- Frame of a wall-hung power converter; carries the whole unit.
- Datum: centre line x, height z from the case's bottom, depth from the wall.
- Wall angles bear on its sides, 466 apart: M4 at depth 14, z 60, 215, 370, 525.
- End plates bear at z 29.5 and 543.5: M4 at x ±221, depths 32 and 140.
- Two equipment plates enter from the front. Their tabs, 14 high and reaching x ±236, rest at depth 86, z 112, 333, 359, 516. M4 side screws: depth 76, z 135, 310, 382, 493.
- M5 posts on the back: x −130, −5, 120 at z 402; x −68, 57, 182 at z 420 and 484.
- M6 hoist eyes on top: x ±222, depth 76.
- M5 earth screw, right side: depth 145, z 215.
- Whole unit 33 kg, 5 g knocks; indoors; 1,200 a year.

The plates enter from the front and the ends are closed by others, so a U is enough: one back and two sides, laser cut and bent from one 1.5 mm blank. Galvanised steel stays bare, so the joints with the plates also conduct to earth.

Each side turns in 20 mm at top and bottom to take the end plates. These flanges start at depth 20, clear of the back's bends.

Forward of depth 86 the sides are cut away from z 101 to 200 and from 230 to 527. The cut edges are the seats for the plates' tabs. The strip left between the cuts takes the earth screw.

Holes for the wall angles are 5.4 mm, for pressed M4 nuts. A 5 g knock puts 33 × 9.81 × 5 / 8 = 202 N on each, or 202 / (5.4 × 1.5) = 25 MPa in bearing. Holes of 7.1 mm in the back take pressed standoffs, and 8.7 mm holes in the top flanges take M6 nuts.

CAD program (CadQuery, mm):

```python
"""Chassis."""

import cadquery as cq

T = 1.5
BEND_R = 1.5
KNEE = T + BEND_R
HEIGHT = 590
FLANGE_SCREWS = [(14, z) for z in (60, 215, 370, 525)]
RECESS = 45
FAN_RECESS = 28
FLOOR_Z, ROOF_Z = FAN_RECESS + T, HEIGHT - RECESS - T
CHASSIS_X = 233
CHASSIS_DEPTH = 160
BACK = 1.5
FLANGE = 20
SIDE_CUTS = [(101, 200), (230, 527)]  # from z to z; their edges seat the two equipment plates
END_SCREWS = [(s * (CHASSIS_X - 12), -depth) for s in (-1, 1) for depth in (32, 140)]
LIFTING_NUTS = [(s * (CHASSIS_X - 11), -76) for s in (-1, 1)]  # for M6 eye bolts, over the centre of mass
DUCT = 86
DUCT_SCREW_DEPTH, DUCT_SCREW_ZS = DUCT - 10, (135, 310, 382, 493)  # two for each plate
BRIDGE_CHOKES = [(x, 402) for x in (-130, -5, 120)]
GRID_CHOKES = [(x, 484) for x in (-68, 57, 182)]
PILLARS = [(x, 420) for x, _ in GRID_CHOKES]
BOND_AT = (145, 215)
CLINCH = {4: (5.4, 7.9, 2), 5: (6.4, 8.7, 2), 6: (8.7, 11, 4)}  # shank, body, height
STANDOFF = {3: 4.2, 4: 7.1, 5: 7.1}

# back and sides
chassis = (
    cq.Workplane("XY", origin=(0, -CHASSIS_DEPTH, FLOOR_Z + KNEE))
    .rect(2 * CHASSIS_X, CHASSIS_DEPTH - BACK, centered=(True, False))
    .extrude(ROOF_Z - FLOOR_Z - 2 * KNEE)
    .edges("|Z and >Y").fillet(KNEE)
    .faces("<Y or <Z or >Z").shell(-T)
)

# flanges at the floor and the roof
flanges = (
    cq.Workplane("XZ", origin=(0, -FLANGE, (FLOOR_Z + ROOF_Z) / 2))
    .rect(2 * CHASSIS_X, ROOF_Z - FLOOR_Z)
    .extrude(CHASSIS_DEPTH - FLANGE)
    .edges("|Y").fillet(KNEE)
    .faces("|Y").shell(-T)
    .cut(cq.Workplane("XY").box(2 * (CHASSIS_X - FLANGE), 3 * CHASSIS_DEPTH, 3 * HEIGHT))
)
chassis = chassis.union(flanges)

# openings and screw holes through both sides
for low, high in SIDE_CUTS:
    chassis = chassis.cut(
        cq.Workplane("YZ", origin=(0, -CHASSIS_DEPTH, (low + high) / 2))
        .rect(2 * (CHASSIS_DEPTH - DUCT), high - low)
        .extrude(CHASSIS_X + T, both=True)
        .edges("|X").fillet(3)
    )
chassis = chassis.cut(
    cq.Workplane("YZ")
    .pushPoints([(-depth, z) for depth, z in FLANGE_SCREWS])
    .circle(CLINCH[4][0] / 2)
    .extrude(CHASSIS_X + T, both=True)
)
chassis = chassis.cut(
    cq.Workplane("YZ")
    .pushPoints([(-DUCT_SCREW_DEPTH, z) for z in DUCT_SCREW_ZS])
    .circle(4.5 / 2)
    .extrude(CHASSIS_X + T, both=True)
)

# holes in the flanges
chassis = chassis.cut(
    cq.Workplane("XY").pushPoints(END_SCREWS).circle(CLINCH[4][0] / 2).extrude(HEIGHT)
)
chassis = chassis.cut(
    cq.Workplane("XY", origin=(0, 0, ROOF_Z))
    .pushPoints(LIFTING_NUTS)
    .circle(CLINCH[6][0] / 2)
    .extrude(-T)
)

# hole for the pressed M5 earth nut, in the right side only
chassis = chassis.cut(
    cq.Workplane("YZ", origin=(CHASSIS_X, 0, 0))
    .moveTo(-BOND_AT[0], BOND_AT[1])
    .circle(CLINCH[5][0] / 2)
    .extrude(-T)
)

# standoffs in the back
chassis = chassis.cut(
    cq.Workplane("XZ")
    .pushPoints(BRIDGE_CHOKES + GRID_CHOKES + PILLARS)
    .circle(STANDOFF[5] / 2)
    .extrude(CHASSIS_DEPTH)
)

result = chassis
```
